This body is the air cylinder of a small gripper, and holds its plastic jaw head. Heights run from the open end's rim. The head measures 15.55 mm up to 3.2 mm and 15.48 mm from 19.5 to 22.3 mm, where it must sit tight. Two opposite sprung lugs, 3 mm across and reaching 9.2 mm from the axis, but only 8.6 mm where their rounded leading edge starts, catch at 5 mm, each pulling toward the rim with up to 65 N. A 2.9 mm round key, 6.7 mm off the axis and, seen from the open end, 40° anticlockwise from a lug, reaches 9.95 mm. An 11.9 mm piston with a seal for a 12 mm bore rests with its rear face at 34 mm and moves 2.5 mm toward the rim at 8 bar. A 15 H8 clamp holds the rear, with its stop 18 mm from the end and a clocking face, square to the lugs, 6.5 mm off the axis over the last 7 mm. An axial M3 fitting enters 4 mm. It is wiped with cleaner, may weigh 30 g, and 2,000 are needed yearly.

Cleaner and a clamped, threaded end point to stainless steel, and nearly every face is round, so I turn it from 303 bar and mill only the flat, lug holes and keyway.

An 18 mm barrel over a 15.6 mm socket leaves a 1.2 mm wall. Each lug bears on all of it: 65 / (3 × 1.2) = 18 MPa, which a plastic lug can take. The mouth opens to 17.4 mm with a 30° cone, which presses the lugs inward as the head enters. Their holes are 3.05 mm. At 19.5 mm the socket steps to 15.4 mm, so the head ends 0.08 mm tight.

The 12 mm bore leaves 1.5 mm of wall in the spigot, and 8 bar stresses that by only 0.8 × 6 / 1.5 = 3.2 MPa. A 20° lead guides the seal in. The bore's floor keeps a 9.5 mm cone, so air reaches the piston while it rests there. The M3 thread is 4.5 mm deep.

CAD program (build123d, mm):

```python
"""Housing."""

from math import radians, tan
from build123d import *

THREAD_D = 3
THREAD_PITCH = 0.5
TAP_DRILL_D = THREAD_D - THREAD_PITCH
THREAD_SINK_D = 3.1
HOUSING_L = 42
BARREL_D = 18
BARREL_L = 24
SPIGOT_D = 15  # ISO 286 h8, for a split clamp of 15 H8
BOSS_D = 11
BOSS_H = 1.4
BODY_CHAMFER = 0.5
BOSS_CHAMFER_H = 0.3
RIM_BREAK = 0.1
ROOT_R = 0.3
FLAT_Y = 6.5  # one flat, which clocks the gripper in its holder
FLAT_L = 7
FLAT_ROOT_R = 0.2
LUG_D, LUG_Z = 3, 5
LUG_PLAY = 0.05
LUG_HOLE_D = LUG_D + LUG_PLAY
LUG_HOLE_Z = LUG_Z + LUG_PLAY / 2  # spring and air seat each lug on its hole's lower edge
PORT_DEPTH = 4.5
BORE_D = 12  # H8
BORE_FLOOR = 34
FLOOR_CONE_D = 9.5  # lets the air onto the resting piston
DRILL_POINT = 140
SOCKET_D = 15.6  # H7, takes the cap; each lug bears on the whole wall, with a mean of 18 MPa at 65 N
SOCKET_L = 22.8
CROWN_SEAT_D, CROWN_SEAT_Z = SOCKET_D - 0.2, 19.5  # H7, the socket's inner end
PRESS_LEAD_L = 0.5
KEYWAY_D, KEYWAY_DEPTH, KEYWAY_L = 3, 0.4, 10  # a round groove in the socket's wall
KEY_ANGLE = 50  # round the axis from +x
KEY_CIRCLE_R = SOCKET_D / 2 + KEYWAY_DEPTH - KEYWAY_D / 2
SEAL_LEAD_L, SEAL_LEAD_ANGLE = 1.5, 20
MOUTH_D, MOUTH_LEAD_ANGLE = 17.4, 30  # cams the rounded lugs inward as the cap goes in


def slope(angle):
    return tan(radians(angle))


def corners_at(sketch, points):
    """The corners of a sketch that lie at the given points."""
    return [v for v in sketch.vertices() if any((Vector(v) - Vector(p)).length < 1e-4 for p in points)]


def housing_outside():
    """Half section of the housing's skin, as (radius, height)."""
    barrel, spigot, boss = BARREL_D / 2, SPIGOT_D / 2, BOSS_D / 2
    spigot_end = HOUSING_L - BOSS_H
    with BuildSketch() as section:
        Polygon((0, 0), (barrel - RIM_BREAK, 0), (barrel, RIM_BREAK),
                (barrel, BARREL_L - BODY_CHAMFER), (barrel - BODY_CHAMFER, BARREL_L), (spigot, BARREL_L),
                (spigot, spigot_end - BODY_CHAMFER), (spigot - BODY_CHAMFER, spigot_end), (boss, spigot_end),
                (boss, HOUSING_L - BOSS_CHAMFER_H), (boss - BODY_CHAMFER, HOUSING_L), (0, HOUSING_L), align=None)
        fillet(corners_at(section, [(spigot, BARREL_L), (boss, spigot_end)]), ROOT_R)
    return section.sketch


def housing_inside():
    """Half section of the cap's socket and the cylinder, as (radius, height)."""
    mouth, socket, seat, bore, cone = MOUTH_D / 2, SOCKET_D / 2, CROWN_SEAT_D / 2, BORE_D / 2, FLOOR_CONE_D / 2
    with BuildSketch() as section:
        Polygon((0, 0), (mouth, 0), (socket, (mouth - socket) / slope(MOUTH_LEAD_ANGLE)),
                (socket, CROWN_SEAT_Z - PRESS_LEAD_L), (seat, CROWN_SEAT_Z), (seat, SOCKET_L),
                (bore + SEAL_LEAD_L * slope(SEAL_LEAD_ANGLE), SOCKET_L), (bore, SOCKET_L + SEAL_LEAD_L),
                (bore, BORE_FLOOR), (cone, BORE_FLOOR), (0, BORE_FLOOR + cone / slope(DRILL_POINT / 2)), align=None)
        fillet(corners_at(section, [(seat, SOCKET_L), (bore, BORE_FLOOR)]), ROOT_R)
    return section.sketch


outside, inside = Plane.XZ * housing_outside(), Plane.XZ * housing_inside()
with BuildPart() as housing:
    revolve(outside, Axis.Z)
    revolve(inside, Axis.Z, mode=Mode.SUBTRACT)
    # Air port
    with Locations((0, 0, HOUSING_L)):
        CounterSinkHole(THREAD_D / 2, THREAD_SINK_D / 2, PORT_DEPTH, 90)
        Hole(TAP_DRILL_D / 2, HOUSING_L - BORE_FLOOR)
    # Flat
    with BuildSketch(Plane.YZ):
        with Locations((-FLAT_Y, HOUSING_L - FLAT_L)):
            RectangleRounded(FLAT_L, 2 * FLAT_L, FLAT_ROOT_R, align=(Align.MAX, Align.MIN))
    extrude(amount=SPIGOT_D / 2, both=True, mode=Mode.SUBTRACT)
    # Holes for the cap's lugs
    with BuildSketch(Plane.XZ):
        with Locations((0, LUG_HOLE_Z)):
            Circle(LUG_HOLE_D / 2)
    extrude(amount=BARREL_D, both=True, mode=Mode.SUBTRACT)
    # Keyway
    with BuildSketch():
        with PolarLocations(KEY_CIRCLE_R, 1, KEY_ANGLE):
            Circle(KEYWAY_D / 2)
    extrude(amount=KEYWAY_L, mode=Mode.SUBTRACT)

result = housing.part
```
